When a drone's rear left arm is folded forward, a spring clip near the front left arm's root holds it. This bracket carries the clip.

Datum: the middle of the fork's top face, on the line of its two hinge pins; x points out along the front arm, z away from the face.

- Fork: two M5 threads at x = -3, y = ±14, usable depth 8 mm.
- Folded tube: 50 mm diameter, parallel to the face. Its axis passes through (50.7, 14.3, 48.4) and runs 47.6° from x toward -y.
- Clip: its mouth opens away from the fork, tipped 13.6° up from the face. Its flat back, 24 mm along the tube and 16 wide, is 31 mm behind the tube's axis and takes one 4.2 mm tapping screw in the middle.
- The clip spreads 5 mm a side as the tube snaps in.
- Load: about 65 N on the clip in any direction.
- Outdoors; 40 a year.

The clip's seat is turned and tipped against the fork, so the bracket has no two useful faces square to each other. Milling would need odd set-ups; printing in PA12 does not care, and 40 a year justifies no mould.

A column 22 x 40 mm stands on the fork and rises 46 mm. From its upper part an arm 20 wide and 16 thick reaches toward the clip and ends in a pad of 24 x 18 mm, square to the clip's back. The pad has a 3.3 mm pilot hole, 15 deep, for the tapping screw.

A round relief of 30.5 mm radius about the tube's axis is cut through everything: 25 for the tube and 5.5 for air. It trims only the column's top corner, about 20 mm past the clip's end. The clip's jaws, 1 mm thick, spread to 31 mm, but beside them the whole bracket lies behind the clip's flat back, so they are free.

The M5 screws sit on a 12 mm foot at the bottom of two 9.2 mm wells, so 20 mm screws put 8 mm into the fork. A window 14 wide and 24 high between the wells removes material that carries little.

CAD program (CadQuery, mm):

```python
"""Front left clip bracket. Stands on the fork of corner k."""

import math
import cadquery as cq

ARM_Z, ROTOR_X, ROTOR_Y = 585, 835, 891
REACH = math.hypot(ROTOR_X, ROTOR_Y)
CORNERS = [(-1, -1), (-1, 1), (1, -1), (1, 1)]  # front left, front right, rear left, rear right
CLEAR = {3: 3.4, 4: 4.5, 5: 5.5, 6: 6.6, 8: 9}  # ISO 273 medium
TUBE_D = 50
TUBE_LENGTH = 775
TUBE_END = -58
TONGUE_FLOOR = 18
HINGE_R = REACH + TUBE_END - TUBE_LENGTH - TONGUE_FLOOR
FOLD, LEANS, PIVOT_SIDES = 133, [-10, 10, -10, 10], [1, -1, -1, 1]  # front arms fold back and down, rear arms forward and up
PIN_Y = 35
FORK_HALF = 29
CLIP_SCREWS = [(-3, -14), (-3, 14)]
CLIP_AT = (500, 385)
CLIP_WIDTH = 24
CLIP_BACK = 31
CLIP_FOOT = (22, 40, 12)
CLIP_REACH = (20, 16)
CLIP_RELIEF = 5.5


def rounded_box(length, width, radius):
    return cq.Sketch().rect(length, width).vertices().fillet(radius)


def pos(x, y, z):
    return cq.Location((x, y, z))


def turn(axis, angle):
    return cq.Location((0, 0, 0), axis, angle)


def clip_seat(k):
    """On the axis of the folded arm that corner k holds: z points out of the clip's mouth, x along the tube."""
    return folded(k ^ 2) * pos(CLIP_AT[k // 2], 0, 0) * turn((1, 0, 0), 90)


HEADINGS = [math.degrees(math.atan2(sy * ROTOR_Y, sx * ROTOR_X)) for sx, sy in CORNERS]
ROOTS = [pos(0, 0, ARM_Z) * turn((0, 0, 1), heading) * pos(HINGE_R, 0, 0) for heading in HEADINGS]
FORKS = [root * turn((1, 0, 0), lean) for root, lean in zip(ROOTS, LEANS)]
PIVOTS = [fork * pos(0, side * PIN_Y, 0) for fork, side in zip(FORKS, PIVOT_SIDES)]
CLIPS = [fork * turn((1, 0, 0), 90 + 90 * sx) * pos(0, 0, FORK_HALF) for fork, (sx, _) in zip(FORKS, CORNERS)]


def folded(k):
    """The tongue of arm k when the arm is folded; y points the way it was moving."""
    return PIVOTS[k] * turn((1, 0, 0), 90 - 90 * PIVOT_SIDES[k]) * turn((0, 0, 1), FOLD) * pos(0, -PIN_Y, 0)


k = 0

(length, width, foot), x = CLIP_FOOT, CLIP_SCREWS[0][0]
seat = cq.Plane(CLIPS[k].inverse * clip_seat(k))
back = seat.origin - seat.zDir * (CLIP_BACK + 13)
reach, (wide, thick) = cq.Vector(back.x - x, back.y, 0), CLIP_REACH
under = back.z - thick / 2

post = (
    cq.Workplane("XY", origin=(x, 0, 0))
    .placeSketch(rounded_box(length, width, 4))
    .extrude(back.z + thick / 2)
)
arm = (
    cq.Workplane("XY", origin=(x + reach.x / 2, reach.y / 2, under))
    .slot2D(reach.Length + wide, wide, math.degrees(math.atan2(reach.y, reach.x)))
    .extrude(thick)
)
pad = (
    cq.Workplane(seat)
    .workplane(offset=-CLIP_BACK)
    .placeSketch(rounded_box(CLIP_WIDTH, 18, 4))
    .extrude(-17)
)
tube = (
    cq.Workplane(cq.Plane(seat.origin, seat.yDir, seat.xDir))
    .workplane(offset=-TUBE_LENGTH)
    .circle(TUBE_D / 2 + CLIP_RELIEF)
    .extrude(2 * TUBE_LENGTH)
)
clip_screw = cq.Workplane(seat).workplane(offset=-CLIP_BACK).circle(3.3 / 2).extrude(-15)
window = (
    cq.Workplane("YZ", origin=(x - length / 2, 0, under / 2 + 3))
    .placeSketch(rounded_box(14, under - 6, 4))
    .extrude(length)
)
screws = cq.Workplane("XY").pushPoints(CLIP_SCREWS).circle(CLEAR[5] / 2).extrude(foot)
heads = (
    cq.Workplane("XY", origin=(0, 0, foot))
    .pushPoints(CLIP_SCREWS)
    .circle(9.2 / 2)
    .extrude(back.z + wide - foot)
)

result = (
    post.union(arm)
    .union(pad)
    .cut(tube)
    .cut(clip_screw)
    .cut(window)
    .cut(screws)
    .cut(heads)
)
```
